- Frame and wiring board of a small indoor robot car; 10,000 a year.
- Datum: top face, centreline, above the axle; y toward the nose, mm.
- Wheels: 66 diameter, 26.4 wide, centred at x ±65.5, 12.8 below datum.
- Drive units below: sides at x ±27.9 and ±46.7. Each side has a 1.6 thick T-plate at y −20.6, stem 11, head 14.2 wide. M3 nuts sit inboard, 4.05 below datum.
- M3 screws: caster (±14.5, −79.3 and −103.7); controller (26.7, −55), (−24.1, −11.8), (−24.1, −39.8); sensor head (0, 39 and 67); cell holder (0, −82.7 and −97.9).
- Line sensors: (±11, 65.8), legs 2.5 × 2.8 apart.
- Two-pin sockets: (±34, −62), (30.5, −91). Lead connectors: along y 32.4.
- Battery plug, 9.0 across corners, passes at (−8, −91.5).
- Sensor head stays within radius 23.7 of (0, 48); the board must meet walls first.
- Loads: 3 N down at y −66; caster 3 N up at y −106.5.

One plate must carry load and circuits, so it is 1.6 mm FR4, made and routed as a circuit board. It is 126 mm wide and runs from y −110 to 73.

The round nose stays ahead of the sweeping sensor head. Notches from x ±49 outward leave 3.3 mm beside each tyre. The T-plates get 12 × 3.6 mm slots, the outer ones open to the wheel notches: the stem drops in with room to spare, and the wider head rests on both slot ends. A recess beside each inner slot clears the upper nut, which would otherwise touch the board.

At the slots about 74 mm of width remains. The caster's moment is 3 × 86 = 258 N mm, and 258 / (74 × 1.6² / 6) = 8 MPa, low for FR4.

M3 holes are 3.2 mm, pin holes 1.0 mm, and the battery plug's hole 9.5 mm. For the router, slots and windows have 0.5 mm corner radii and the wheel notches 1 mm. The board also has two cross-shaped windows, a lead slot and a number of spare holes.

The model, in build123d:

```python
"""Chassis board. Z = 0 is its underside; the brief's datum, the top face, lies at Z = 1.6."""

from collections import namedtuple
from build123d import *

SIDES = (1, -1)  # right, left
PITCH = 2.54
BOX_X = 37.3
BOX_HALF = 9.4
MOUNT_X = -20.6
BOARD_T = 1.6
BOARD_HALF, TAIL_Y, TAIL_R, NOSE_Y, CHEEK_Y = 63.0, -110.0, 18.0, 73.0, 40.0
NOTCH_X, NOTCH_Y0, NOTCH_Y1, ROUTER_R = 49.0, -37.5, 36.5, 0.5
CROSS_X, CROSS_LONG, CROSS_SHORT = 21.5, (4.6, 18.6), (14.2, 6.2)
SLOT_W, SLOT_L, NUT_NOTCH = 3.6, 12.0, (6.0, 5.0)
LEAD_SLOT_AT, LEAD_SLOT = (-10.3, -30.1), (14.5, 3.3)
M3_CLEAR = 3.2
CASTER_Y = -91.5
CASTER_HOLES = (29.0, 24.4)
CASTER_POSTS = [(a * CASTER_HOLES[0] / 2, CASTER_Y + b * CASTER_HOLES[1] / 2) for a in SIDES for b in SIDES]
UNO_AT = (41.9, -4.2)
UNO_HOLES = [(15.24, 50.8), (66.04, 7.62), (66.04, 35.56), (13.97, 2.54)]
UNO_POSTS = [(UNO_AT[0] - u, UNO_AT[1] - v) for u, v in UNO_HOLES[:3]]
HOLDER_Y = -90.3
CELL_PITCH = 15.2
HOLDER_SCREWS = [(0, HOLDER_Y + s * CELL_PITCH / 2) for s in SIDES]
LEAD_HOLE_AT = (-8.0, CASTER_Y)
SERVO_Y = 53.0
SERVO_POST_PITCH = 28.0
SENSOR_X = 11.0
SENSOR_Y = 65.8
SENSOR_PINS = (2.5, 2.8)
Series = namedtuple("Series", "pitch ends depth height key wall")
XH, PH = Series(2.5, 4.9, 5.8, 7.0, 2.35, 0.75), Series(2.0, 3.9, 4.6, 6.0, 1.7, 0.55)
SOCKETS = {"right motor": (34.0, -62.0, 1, PH), "left motor": (-34.0, -62.0, -1, PH), "battery": (30.5, -91.0, 1, XH)}
HEADER_Y = 32.4
DECK_SOCKETS = {"bridge": (16.5, HEADER_Y, 6), "supply": (2.0, HEADER_Y, 2), "sensors": (-16.5, HEADER_Y, 4)}
HEADERS = {"echo": (-6.0, HEADER_Y, 2), "spare": (-32.0, HEADER_Y, 6), "fixed ranger": (0.0, 46.2, 4)}
LEAD_HOLE_D, MOTOR_MARK_D = 1.0, 2.5
SERVO_POSTS = [(0, SERVO_Y + s * SERVO_POST_PITCH / 2) for s in SIDES]


def both(*spots):
    return [(s * x, y) for x, y in spots for s in SIDES]


RINGED_HOLES = [*both((45.5, -105.5), (33.5, 61.3)), (-1.4, 0.3), (-34.0, 24.6), (32.4, -69.4)]
MOTOR_MARK_HOLES = both((46.5, -52.4))
SCREW_HOLES = [*CASTER_POSTS, *UNO_POSTS, *SERVO_POSTS, *HOLDER_SCREWS]
SPARE_HOLES = {
    2.2: [(-40.8, 37.6), (-22.7, 25.9), (27.0, -51.0), (23.2, -68.2), (19.2, -68.2), (-19.6, -42.3), *both((18.6, -13.1))],
    2.8: [*both((44.8, 54.0), (39.4, 57.8), (27.7, 64.0), (21.2, 66.0), (5.0, 67.0), (21.2, 16.9), (24.8, 14.2), (19.5, 12.6), (11.2, 0.5), (21.3, -25.8), (43.0, -96.0)),
          (0.0, 59.0), (-57.0, -98.4), (-57.0, -70.3)],
    3.6: [*both((8.2, -20.0), (8.2, -35.8)), (9.3, -30.3)],
    5.4: [(42.0, -83.3), (-43.0, -85.6)],
    8.0: [(0.0, 14.0)],
    9.5: [LEAD_HOLE_AT],  # the battery's plug passes it
}


def row(count, pitch=PITCH):
    return [(k - (count - 1) / 2) * pitch for k in range(count)]


def lead_holes():
    """Where the legs of the sensors, sockets and pin headers pass the board."""
    sensors = [(x + a, y + b) for x, y in both((SENSOR_X, SENSOR_Y)) for a in row(2, SENSOR_PINS[0]) for b in row(2, SENSOR_PINS[1])]
    sockets = [(x, y + b) for x, y, _, series in SOCKETS.values() for b in row(2, series.pitch)]
    return sensors + sockets + pin_rows(DECK_SOCKETS.values(), XH.pitch) + pin_rows(HEADERS.values())


def pin_rows(rows, pitch=PITCH):
    return [(x + a, y) for x, y, count in rows for a in row(count, pitch)]


def board_outline():
    """The routed edge of the chassis, with its slots and windows."""
    tongue = BOX_X + BOX_HALF
    slot_edge = BOX_X - BOX_HALF
    with BuildSketch() as outline:
        with BuildLine():
            Polyline((-BOARD_HALF, CHEEK_Y), (-BOARD_HALF, TAIL_Y), (BOARD_HALF, TAIL_Y), (BOARD_HALF, CHEEK_Y))
            ThreePointArc((BOARD_HALF, CHEEK_Y), (0, NOSE_Y), (-BOARD_HALF, CHEEK_Y))
        make_face()
        fillet(outline.vertices().group_by(Axis.Y)[0], TAIL_R)
        with Locations(both((BOARD_HALF, (NOTCH_Y0 + NOTCH_Y1) / 2))):
            RectangleRounded(2 * (BOARD_HALF - NOTCH_X), NOTCH_Y1 - NOTCH_Y0, 2 * ROUTER_R, mode=Mode.SUBTRACT)
        with Locations(both((tongue + SLOT_W / 2, MOUNT_X), (slot_edge - SLOT_W / 2, MOUNT_X))):
            RectangleRounded(SLOT_W, SLOT_L, ROUTER_R, mode=Mode.SUBTRACT)
        with Locations(both((slot_edge - NUT_NOTCH[0] / 2, MOUNT_X))):
            RectangleRounded(*NUT_NOTCH, ROUTER_R, mode=Mode.SUBTRACT)
        with Locations(both((CROSS_X, 0))):
            RectangleRounded(*CROSS_LONG, ROUTER_R, mode=Mode.SUBTRACT)
            RectangleRounded(*CROSS_SHORT, ROUTER_R, mode=Mode.SUBTRACT)
        with Locations(LEAD_SLOT_AT):
            RectangleRounded(*LEAD_SLOT, ROUTER_R, mode=Mode.SUBTRACT)
    return outline.sketch


with BuildPart() as board:
    extrude(board_outline(), BOARD_T)
    for d, spots in [*SPARE_HOLES.items(), (M3_CLEAR, RINGED_HOLES + SCREW_HOLES), (MOTOR_MARK_D, MOTOR_MARK_HOLES), (LEAD_HOLE_D, lead_holes())]:
        with Locations(spots):
            Hole(d / 2)

result = board.part
```
